Eight wells of a microplate, 9 mm apart, are filled and emptied at once through this block; 1,500 a year. Positions, in mm: x along the strip from its middle, y to the rear, z up from two dowels.

Dispense tubes, 1.1 outside, 0.7 bore, 21.2 long: y -1.75, ending at z -19. Aspirate tubes, 1.5 outside, 26 long: y 1.25, ending at z -23.

The carrying arm's face is at y 13.5, from x -11 rightward. Its 3 mm dowels stand out 5 at x -7 and 43; M4 thumb screws at x 0 and 36, z 0, reach 9 in. The block must slide off by hand.

An M6 pressure fitting and an M8 suction fitting leave rearward, left of the arm. Under the machine's cover, room ends at y -11 and z 18; the cover comes off before the block does.

All tubes should give the same dose within 3%, without trapped air. A blocked line reaches 10.7 bar. Salt buffer and dilute disinfectant run through.

Polypropylene withstands buffer and disinfectant, and every passage is a straight hole, so the block is milled and drilled: 96 x 22 x 22 mm.

Two 5 mm galleries run from end to end, one for each row of tubes. The dispense gallery's area is 19.6 mm² against 8 x 0.385 = 3.1 mm² for its tubes, so pressure stays nearly even along it. Its tubes end 1.3 mm below the gallery's top, where air collects and is driven out. Its ends are threaded M6 for plugs.

Tube holes are 0.05 mm undersize and grip without glue. The aspirate tubes stop on a step 9 mm in, which sets their height. The pressure port's passage runs between two of them.

The wall between pressure gallery and aspirate holes is 1.3 mm: 1.07 x 2.5 / 1.3 = 2.1 MPa, low for polypropylene.

One dowel enters a round hole and the other a slot, so the block slides off without jamming.

The part in CadQuery (millimetres):

```python
"""Manifold. z = 0 is its underside, 6 below the dowels."""

import cadquery as cq

DOWN = (0, 0, -1)
RIGHT = (1, 0, 0)
AFT = (0, 1, 0)
PITCH = {2: 0.4, 3: 0.5, 4: 0.7, 6: 1, 8: 1.25}  # metric coarse threads
DOWEL_FREE = 3.03
WELL_PITCH = 9
ROWS = 8
MANIFOLD_L = 96
MANIFOLD_Y = (-8.5, 13.5)
MANIFOLD_H = 22
TUBE_X = [(k - (ROWS - 1) / 2) * WELL_PITCH for k in range(ROWS)]
DISPENSE = dict(d=1.1, wall=0.2, hole=1.05, y=-1.75, tip=-13, top=8.2, gallery=(-3.25, 7), port=-18)  # its mouth stands high, so priming drives the air out
ASPIRATE = dict(d=1.5, wall=0.2, hole=1.45, y=1.25, tip=-17, top=9, gallery=(2.75, 13), port=-36)  # pressed to a step; 1.2 clear of the well's wall
GALLERY_D = 5
MANIFOLD_SCREWS, MANIFOLD_PINS, MANIFOLD_SEAT, MANIFOLD_SLOT = (0, 36), (-7, 43), 6, (4.5, DOWEL_FREE, 6)
PORT_SEAT, WIDE_SEAT = (8.5, 0.8), (10.5, 0.8)  # O-rings 6 x 1 and 8 x 1 under the wet fittings, squeezed 20 %


def holes(body, points, out, d, depth):
    """Holes into the face that looks along out."""
    for p in points:
        body = body.cut(cq.Workplane(cq.Plane(origin=p, normal=out)).circle(d / 2).extrude(-depth))
    return body


def tapped(body, points, out, d, depth):
    body = holes(body, points, out, d, depth)
    return holes(body, points, out, d - PITCH[d], depth + 2 * PITCH[d])


rear, (y, z) = MANIFOLD_Y[1], DISPENSE["gallery"]
manifold = (
    cq.Workplane("XY", origin=(0, MANIFOLD_Y[0], 0))
    .box(MANIFOLD_L, MANIFOLD_Y[1] - MANIFOLD_Y[0], MANIFOLD_H, centered=(True, False, False))
)
for row, thread, deep, seat in ((DISPENSE, 6, 6.5, PORT_SEAT), (ASPIRATE, 8, 7.5, WIDE_SEAT)):
    port = (row["port"], rear, row["gallery"][1])
    manifold = holes(manifold, [(MANIFOLD_L / 2, *row["gallery"])], RIGHT, GALLERY_D, MANIFOLD_L)
    manifold = holes(manifold, [(x, row["y"], 0) for x in TUBE_X], DOWN, row["hole"], row["top"])
    manifold = tapped(manifold, [port], AFT, thread, deep)
    manifold = holes(manifold, [port], AFT, *seat)
manifold = holes(manifold, [(x, ASPIRATE["y"], 0) for x in TUBE_X], DOWN, 1.2, ASPIRATE["gallery"][1] - 1.2)
manifold = holes(manifold, [(DISPENSE["port"], rear, z)], AFT, 2.5, rear - y)
for s in (-1, 1):  # the pressure side has screwed plugs
    manifold = holes(manifold, [(s * MANIFOLD_L / 2, y, z)], (s, 0, 0), 6, 7)
    manifold = holes(manifold, [(s * MANIFOLD_L / 2, y, z)], (s, 0, 0), *PORT_SEAT)
manifold = tapped(manifold, [(x, rear, MANIFOLD_SEAT) for x in MANIFOLD_SCREWS], AFT, 4, 10.2)
manifold = holes(manifold, [(MANIFOLD_PINS[1], rear, MANIFOLD_SEAT)], AFT, *MANIFOLD_SLOT[1:])
manifold = manifold.cut(
    cq.Workplane("XZ", origin=(MANIFOLD_PINS[0], rear, MANIFOLD_SEAT))
    .slot2D(*MANIFOLD_SLOT[:2])
    .extrude(MANIFOLD_SLOT[2])
)

result = manifold
```
